This lever couples a pipette's piston to its carriage, and passes on up to 30 N from a thumb 34.5 mm in front of its 2 mm pivot pin, in a carriage slot 4.5 mm wide. From that pin, a 12° swing must grip or free a piston head 7 mm across on a 3.2 mm neck, with its axis 2.5 mm in front and its underside 21.5 below, in a round carriage socket 7.4 across inside and 9.6 outside, whose roof is 19.5 below and whose rear window for the claw is 5.8 wide, 20.3 to 24.5 below; a 4 mm spring, 8 long, presses with 12 N through a 4 mm ball on a fixed 2 mm pin 1.1 behind and 14.3 below, and must clamp the head without play. Once the carriage rises, two rails 4.5 mm behind, 3 to 4.1 off centre and starting 25 below, keep the lever shut; a knob snaps on 22 in front, its socket 4.3 wide, 5.5 to 5.9 high, 15.6 to 33 out and 5.5 above; 20,000 a year.

The thumb's 30 N turns into bending in a lever only 4.2 mm thick, so it is injection moulded in PBT-GF30, as a flat profile parted in its middle.

- A forked claw slides round the neck. The mould's halves cannot form the gap between its tines, so a side core from the front must. Its tines climb a 20° ramp to a flat seat that reaches 1 mm under the head.
- The pivot hole is a slot 2.5 mm high. It lets the lever float 0.25 mm either way, so the spring can lift the claw until the head is clamped.
- A heel 9 mm wide spans both rails, 28.5 mm below the pin, and bears 30 × 34.5 / 28.5 = 36 N.
- The leg's back runs straight up to the pin's height, 6.9 mm behind the pin. Beside the spring's pocket the leg is thus 5.8 mm deep, and bears 36 × 25.7 / 23.5 = 39 MPa. With a back that slopes forward it would be 3.9 mm deep there, and bear 36 × 25.7 / 10.6 = 87 MPa.
- Lifting the knob with 30 N pulls the pocket's rear corner open. In the shallower leg a sharp corner could double the 87 MPa, past the material's strength of about 130 MPa. The corner is therefore rounded by 0.3 mm, a curve that the spring's round 0.6 mm wire clears. So small a curve still raises the stress about 2.4 times, to 39 × 2.4 = 94 MPa. That is high for a corner loaded at every filling, and must be tested.
- The leg's weakest section is 4.2 × 4.3 mm, just below the pocket's mouth: 36 × 15.1 / 13 = 42 MPa, or 84 MPa if the blunt corner there doubles it.
- The knob's snap arm is 8.8 mm long and about 1 mm thick. Bending it 0.4 mm strains it by 0.8%.

The model, in FreeCAD:

```python
"""Locking lever. It floats on its pin, so that the clamp spring lifts the claw and holds the piston's head against the roof of the carriage's socket without play.
The same spring's ball passes over a pin of the carriage between shut and open.
Places are the handle's: x across, y back from the piston's axis, z up from the handle's foot. The finished piece has its origin at the pivot pin's centre."""

import FreeCAD as App
import Part
from FreeCAD import Vector
from math import radians, sqrt, tan

DRAFT = 0.6
SLOPE = tan(radians(DRAFT))
PIN = 2
PIN_FREE = 2.1
BALL = 4
BARB = 0.5
HEAD = 7
NECK = 3.2
HEAD_Z = (23.5, 25.5)
CARRIAGE_BACK = 6.8
SOCKET_R = 4.8
LOCK_Y = 2.5
LOCK_Z = 45
LOCK_T = 4.2
LOCK_FLOAT = 0.25
LOCK_BALL_Y = 1.5
POCKET_ROOF = 42.2
CLAW_W = 5.2
CLAW_T = 2.4
CLAW_RAMP = 1.3
CLAW_SEAT = 1
STEM_Z = (47.6, 53.4)
STEM_END = -30.5
STEM_BARB = -19.5
NECK_Y = -13.1
HEEL_Z = (15, 18)
HEEL_W = 9
CLAMP_SPRING = (0.6, 4, 7, 11, 8)


def nest(wire, outside, *_):
    """From a ball's centre to the end of the spring that it sits in."""
    return sqrt((BALL / 2)**2 - (outside / 2 - wire)**2)


LOCK_BALL_Z = POCKET_ROOF - CLAMP_SPRING[4] - nest(*CLAMP_SPRING)


def about(part, y, z):
    """The piece with its own origin at this place of the handle."""
    return part.Solids[0].translated(Vector(0, -y, -z))


def plate(points, width):
    """A profile of (y, z) points, extruded to this width about the middle plane."""
    corners = [Vector(-width / 2, y, z) for y, z in points]
    return Part.Face(Part.makePolygon(corners + corners[:1])).extrude(Vector(width, 0, 0))


def slot(start, end, radius, depth):
    """A slot between two arc centres, extruded along the vector depth."""
    along = (end - start).normalize() * radius
    side = depth.cross(end - start).normalize() * radius
    outline = [Part.LineSegment(start + side, end + side),
               Part.Arc(end + side, end + along, end - side),
               Part.LineSegment(end - side, start - side),
               Part.Arc(start - side, start - along, start + side)]
    return Part.Face(Part.Wire([curve.toShape() for curve in outline])).extrude(depth)


claw, leg, (under, top) = HEAD_Z[0], SOCKET_R + 0.25, STEM_Z
wall, lip, taper = BALL / 2 + 0.1, LOCK_BALL_Z - 0.6, (NECK_Y - STEM_END) * SLOPE

part = plate([
    (leg, claw - 3), (SOCKET_R, HEEL_Z[1]), (SOCKET_R, HEEL_Z[0]), (CARRIAGE_BACK - 0.3, HEEL_Z[0]), (8.7, 25), (9.4, 32), (9.4, LOCK_Z),  # leg, deep beside the spring's pocket
    (4.5, LOCK_Z + 3.6), (-2, LOCK_Z + 4.2), (-6, top), (NECK_Y, top), (STEM_END, top - taper), (STEM_END, under + taper),  # stem
    (STEM_BARB - 2, under + taper / 2), (STEM_BARB - 0.4, under - BARB + 0.1), (STEM_BARB, under - BARB + 0.1),  # the knob's snap arm
    (STEM_BARB, under + 1.1), (STEM_END + 2.2, under + 1.2), (STEM_END + 2.2, under + 2.2), (STEM_BARB + 0.4, under + 2.2),
    (STEM_BARB + 1, under + 1.6), (STEM_BARB + 1, under + taper / 3), (NECK_Y, under), (-9.5, under), (-6, 43),
    (LOCK_BALL_Y - wall - 2, lip), (LOCK_BALL_Y - wall, lip), (LOCK_BALL_Y - wall, POCKET_ROOF),  # the spring's pocket
    (LOCK_BALL_Y + wall, POCKET_ROOF), (LOCK_BALL_Y + wall, lip), (leg - 0.6, lip), (leg, lip - 0.6)], LOCK_T)
# the pocket's rear corner, which lifting the knob pulls open
part = part.makeFillet(0.3, [e for e in part.Edges
                             if abs(e.CenterOfMass.y - LOCK_BALL_Y - wall) < 0.01 and abs(e.CenterOfMass.z - POCKET_ROOF) < 0.01])
reach = (PIN + 2 * LOCK_FLOAT - PIN_FREE) / 2
part = part.cut(slot(Vector(-LOCK_T / 2, LOCK_Y, LOCK_Z - reach), Vector(-LOCK_T / 2, LOCK_Y, LOCK_Z + reach),
                     PIN_FREE / 2, Vector(LOCK_T, 0, 0)))

# forked claw, whose tines ramp under the piston's head even with the heel lifted to the rails' ends
fork = plate([(leg + 1, claw), (HEAD / 2 - CLAW_SEAT, claw), (-1, claw - CLAW_RAMP), (-1, claw - CLAW_T), (leg + 1, claw - CLAW_T)], CLAW_W)
fork = fork.cut(slot(Vector(0, -2, claw), Vector(0, 0, claw), (NECK + 0.3) / 2, Vector(0, 0, -3)))

heel = Part.makeBox(HEEL_W, CARRIAGE_BACK - SOCKET_R, HEEL_Z[1] - HEEL_Z[0], Vector(-HEEL_W / 2, SOCKET_R, HEEL_Z[0]))
heel = heel.makeFillet(0.9, [e for e in heel.Edges
                             if abs(e.CenterOfMass.x) < 0.01 and abs(e.CenterOfMass.y - CARRIAGE_BACK) < 0.01])

part = part.multiFuse([fork, heel]).removeSplitter()

result = about(part, LOCK_Y, LOCK_Z)
Part.show(result)
```
